- Closes the rear of a track beam on a 4.1 t demolition robot and carries the travel drive's mounting plate behind it.
- Datum: the beam's centreline at sprocket height; y inboard, z up.
- In front: the beam, an open-bottomed channel with 10 mm walls, outside faces at y = ±105, from z = −142 to 128.
- Behind: the drive's plate, y = 105 to 120, z = ±140. Two 15 mm ribs on it reach y = 180, centred on z = ±132.5.
- Load: 16.6 kN of track pull at y = 0, with 3.2 kNm of drive torque.
- Room: the track's steel horns run past at z = ±152, between y = −42 and 42.
- Left and right beams both need it: 200 a year.
- Wet concrete dust and stones.

The drive's plate lies just inboard of the beam's wall, so its load has to step sideways into the channel. A single flat plate across the whole end does that, and it closes the channel too.

I cut it by laser from 20 mm S355, which welds readily to the beam and the drive's plate. It measures 301 × 294 mm. The edges follow from the welds: 8 mm beyond the beam's outer wall, 8 mm beyond the ribs and 7 mm beyond the drive's plate, so each has a ledge for a fillet. At z = ±147 the plate still clears the track's horns by 5 mm. More height would risk a rub.

The plate reaches further inboard than outboard, but it is the same above and below its centreline. Turned over, one blank serves both tracks. The corners are rounded to 12 mm. It has no holes and needs no machining.

The model, in CadQuery:

```python
"""Beam end. It reaches inboard, to +y, as far as the motor plate's ribs."""

import cadquery as cq

MOTOR_PLATE_T = 15
MOTOR_PLATE_R = 140
RIB_DEPTH = 60
BEAM_HALF = 105
CROSS_T = 20
END = "YZ"

inboard, outboard = BEAM_HALF + MOTOR_PLATE_T + RIB_DEPTH + 8, BEAM_HALF + 8
plate = (
    cq.Workplane(END)
    .center((inboard - outboard) / 2, 0)
    .rect(inboard + outboard, 2 * MOTOR_PLATE_R + 14)
    .extrude(-CROSS_T)
    .edges("|X")
    .fillet(12)
)

result = plate
```
